Wanted: the upright wall of a vacuum trap that collects salt from furnace exhaust. All heights are from its lower end.

- Lower end: stands in a flange socket 163.3 mm across and 2 mm deep; the flange's bore there is 159 mm and should run on flush.
- Upper end: closed by a flat lid with a spigot 161.2 mm across and 2 mm long.
- Side inlet: 38 mm bore, axis square to the wall at height 42 mm. The inlet pipe's foot is curved to fit a 165 mm cylinder.
- Inside stand 148 mm discs and a cooling loop that reaches height 181.3 mm; nothing may touch them.
- At least 3.5 litres enclosed by this part alone.
- 1 bar outside, 1e-6 mbar inside, leak below 1e-8 mbar·l/s, baked at 150 °C.
- Thin ammonia, hydrogen chloride and ammonium chloride.
- 200 a year.

Bought 304 pipe, 165 × 3 mm, already has the form, so it is sawn to length, its ends are turned and the inlet is milled.

The cooling loop sets the length. At 186 mm, with the lid's spigot hanging 2 mm down, the loop's top is 2.7 mm below the spigot's level. The volume follows: 159² × π / 4 × 186 = 3.69 litres.

Air pressure barely loads the wall: 0.1 × 82.5 / 3 = 2.8 MPa. The 3 mm is there for the ends. The foot is turned to 163 mm outside and the mouth bored to 161.5 mm, which leaves 2 and 1.75 mm to weld. Both cuts clean up on pipe whose diameter is out by 0.75%, so each end fits its neighbour anywhere in that tolerance.

Both registers are 2.5 mm long against 2 mm in the neighbours. The pipe's end faces therefore seat first, and they set the height.

The inlet hole is 38 mm, the same as the pipe outside it, so there is no step for salt to build on.

The model, in FreeCAD:

```python
"""Shell."""

import FreeCAD as App
import Part
from FreeCAD import Vector

HUB_D = 172
SHELL_D = 165
SHELL_WALL = 3
SHELL_H = 186
SHELL_BORE = SHELL_D - 2 * SHELL_WALL
SHELL_FOOT_D, SHELL_MOUTH_D, SHELL_REGISTER = 163, 161.5, 2.5  # they clean up on pipe of ISO 1127 D3, T3
INLET_H = 42
STUB_BORE = 38


def make_ring(outside, bore, height):
    """A length of tube that stands on z = 0."""
    ring = Part.makeCylinder(outside / 2, height)
    return ring.cut(Part.makeCylinder(bore / 2, height))


shell = make_ring(SHELL_D, SHELL_BORE, SHELL_H)
shell = shell.cut(make_ring(HUB_D, SHELL_FOOT_D, SHELL_REGISTER))
mouth = Part.makeCylinder(SHELL_MOUTH_D / 2, SHELL_REGISTER, Vector(0, 0, SHELL_H - SHELL_REGISTER))
shell = shell.cut(mouth)
inlet = Part.makeCylinder(STUB_BORE / 2, SHELL_D, Vector(0, 0, INLET_H), Vector(0, -1, 0))
shell = shell.cut(inlet)

result = shell
Part.show(result)
```
